A locking lever has to swing on the outer face of a steel upright, and this part is its pivot.

Measure from the upright's outer face. The sheet is 2.5 mm thick with a 5.3 mm hole. The lever lies on the outside; it is 3 mm thick with an 8.3 mm hole, and must swing freely through 36° for the life of the table. In use it pushes sideways on the pivot with up to 330 N, about 1.7 mm off the sheet.

Behind the sheet, the edge of a table board passes 9 mm from the inner face whenever the table is folded. Boards sag and sway, so leave at least 5 mm of that free. The lever is fitted at the factory and never comes off. Dry rooms. Four levers a table, 80,000 a year.

The 5 mm to be left free decides the fixing. An M5 lock nut is about 6 mm high and would leave less than 3 mm. The lever never comes off, so I rivet it: the tail is upset to 7.5 mm across and 2 mm high, and 7 mm stays free.

An 8 mm shoulder, 3.5 mm long, seats on the sheet. Riveting clamps the sheet between shoulder and tail, and the 3 mm lever keeps 0.5 mm of end play however hard the tail is set. The 13 mm head, 3 mm high, covers the lever's 8.3 mm hole.

The shank is 5 mm. It bends under 330 x 1.7 = 560 N mm, or 46 MPa, and shears at 17 MPa. That is low enough for soft C10C, which heads and upsets cold. The blank is headed from wire and zinc plated before it is set.

The model, in CadQuery:

```python
"""Pawl rivet, the locking lever's pivot, drawn as set. Origin: under the head; the upright's outer face is at z = -3.5."""

import cadquery as cq

SMALL_PIN, BIG_PIN = 6.5, 8  # the pivots' shoulders, as in ISO 7379
UPRIGHT_T = 2.5
RIVET_D, UPSET_D, UPSET_H = 5, 7.5, 2  # the pawl's pivot is riveted: the edge of the raised board passes its inner end
SHOULDER_BOLTS = {  # the shoulder's diameter and length, thread, across flats, height of the head
    # The rivet has the lock screw's shoulder and height of head; its head is round, and the 13 across flats is its diameter
    "Beam bolt": (BIG_PIN, 59, 6, 13, 4), "Leg bolt": (SMALL_PIN, 38, 5, 10, 3.5), "Link bolt": (SMALL_PIN, 32, 5, 10, 3.5),
    "Brace bolt": (SMALL_PIN, 21.5, 5, 10, 3.5), "Lock screw": (BIG_PIN, 3.5, 5, 13, 3)}
shank = UPRIGHT_T
upset = UPSET_H

shoulder, length, _, head_d, head = SHOULDER_BOLTS["Lock screw"]
rivet = (
    cq.Workplane("XY")
    .circle(head_d / 2).extrude(head)
    .faces("<Z").workplane().circle(shoulder / 2).extrude(length)
    .faces("<Z").workplane().circle(RIVET_D / 2).extrude(shank)
    .faces("<Z").workplane().circle(UPSET_D / 2).extrude(upset)
)

result = rivet
```
